This is the visible front of a small hand-held remote. It carries the display, frames the keys and ties the inside together.

Datum: the middle of the front, y up; depth is from the panel's back face.
- Recess in the case: 37 x 58.8 mm, 1.5 mm deep.
- Display: glass 34.5 x 23 mm, centred at y = 15.5 mm, bonded behind; at least 30 x 20 mm must show.
- Keys: a silicone cross at y = -14 mm, arms 26.5 mm long and 8.5 mm wide, moving freely.
- Board: 1 mm thick, its face 5 mm deep. Screws of 2.2 mm come through it at x = ±13.5, y = -24.5 and -2 mm, with 4.4 mm of thread. A spare 2 mm hole lies at x = -8, y = -2 mm.
- No moulding mark may show in front.
- 2,000 a year.

The front has to look clean, so the question is where the plastic enters. This panel is injection moulded in ABS and fed from behind, through the end of a thin pin. The pin reaches 6.5 mm behind the plate and is at most 1.4 mm thick; it passes through the board's spare hole and ends 0.5 mm beyond, where the gate's stub touches nothing.

The gate is not the only thing that can mark the front. The plastic parts round the display window and the key opening and meets again beyond each, and on a smooth front those weld lines would show. So the mould's front face has a fine spark-eroded grain, which hides them.

The plate is 36.7 x 58.5 x 1.5 mm, which leaves 0.15 mm all round in the recess. The display window is 32 x 21.5 mm at the back and flares by 10° toward the eye. The glass overlaps it on every side for bonding. The key opening follows the cross with a gap of 0.25 mm.

Four posts reach 5 mm behind the plate and stand on the board. Their holes are about 1.8 mm, so the 2.2 mm screws cut their own thread and pull case, board and front together.

Set plainly on the plate, the posts would leave sink marks in front: their walls are 1.4 mm thick at the root, and the usual limit is 60% of the plate, 0.9 mm. So each hole goes on 0.5 mm into the plate, and a groove 0.5 mm deep and 1 mm wide runs round each post's root. The plastic there is 1 + 1.4² / (4 x 1) = 1.5 mm thick, no more than the plate.

The gate's pin could leave a sink mark too: it is solid, and with 1.8 mm at the root and no groove the plastic there would be 1.5 + 1.8² / (4 x 1.5) = 2.0 mm thick. So the pin is 1.4 mm thick at its root and 1.2 mm at its end, and the same groove runs round its root. That brings it to the same 1.5 mm as the posts.

CAD program (CadQuery, mm):

```python
"""Remote face. z = 0 is the back of the remote's case; the panel's back face lies at z = 12.5 and its front at z = 14."""

import math
import cadquery as cq

REMOTE_W = 40
REMOTE_H = 66
REMOTE_D = 14
REMOTE_WALL = 1.5
REMOTE_END = 3.6
FACE_T, DISPLAY_Y, DISPLAY, KEYS_Y, KEY_W, KEY_PITCH = 1.5, 15.5, (32, 21.5), -14, 8.5, 9
REMOTE_BOARD = (35, 56, 1)
REMOTE_BOARD_Z = 6.5
REMOTE_SCREWS = ((13.5, -24.5), (-13.5, -24.5), (13.5, -2), (-13.5, -2))
FACE_PIN_AT = (-8, -2)
FACE_PIN_D = 1.4
FACE_PIN_END = REMOTE_BOARD_Z - 0.5
GROOVE_W, GROOVE_H = 1, 0.5  # round the roots of posts and pin, against sink marks in front


def tapered(origin, width, height, radius, depth, draft):
    """A rounded box that stands on a plane and grows by its draft."""
    g = 2 * abs(depth) * math.tan(math.radians(draft))
    foot = cq.Sketch().rect(width, height).vertices().fillet(radius)
    head = cq.Sketch().rect(width + g, height + g).vertices().fillet(radius + g / 2)
    return (
        cq.Workplane("XY", origin=origin)
        .placeSketch(foot, head.moved(cq.Location(cq.Vector(0, 0, depth))))
        .loft(ruled=True)
    )


FACE_Z, FACE_SIZE = REMOTE_D - FACE_T, (REMOTE_W - 2 * REMOTE_WALL, REMOTE_H - 2 * REMOTE_END)
REMOTE_BOARD_TOP = REMOTE_BOARD_Z + REMOTE_BOARD[2]
ROOT_Z = FACE_Z + GROOVE_H  # posts and pin stand on the floors of their grooves


def key_cross(z, grow, depth):
    length, width = 2 * KEY_PITCH + KEY_W + 2 * grow, KEY_W + 2 * grow
    plane = cq.Workplane("XY", origin=(0, KEYS_Y, z))
    return (
        plane.rect(length, width).extrude(depth)
        .union(plane.rect(width, length).extrude(depth))
        .edges("|Z").fillet(1.2)
    )


def cones(points, bottom_radius, top_radius, height):
    """Cones that hang from ROOT_Z."""
    cone = cq.Solid.makeCone(bottom_radius, top_radius, height)
    return (
        cq.Workplane("XY", origin=(0, 0, ROOT_Z - height))
        .pushPoints(points)
        .eachpoint(lambda loc: cone.moved(loc), True)
    )


POST_H = ROOT_Z - REMOTE_BOARD_TOP

result = (
    tapered((0, 0, FACE_Z), FACE_SIZE[0] - 0.3, FACE_SIZE[1] - 0.3, 1.4, FACE_T, -1)  # a fine spark-eroded grain on its front hides the weld lines
    .cut(tapered((0, DISPLAY_Y, FACE_Z), *DISPLAY, 1, FACE_T, 10))
    .cut(key_cross(FACE_Z, 0.25, FACE_T))
    .cut(cones(REMOTE_SCREWS, 2.27 + GROOVE_W, 2.25 + GROOVE_W, GROOVE_H))
    .union(cones(REMOTE_SCREWS, 2.15, 2.25, POST_H))
    .cut(cones(REMOTE_SCREWS, 0.9, 0.85, POST_H))
    .cut(cones([FACE_PIN_AT], FACE_PIN_D / 2 + 0.02 + GROOVE_W, FACE_PIN_D / 2 + GROOVE_W, GROOVE_H))
    .union(cones([FACE_PIN_AT], FACE_PIN_D / 2 - 0.1, FACE_PIN_D / 2, ROOT_Z - FACE_PIN_END))
)
```
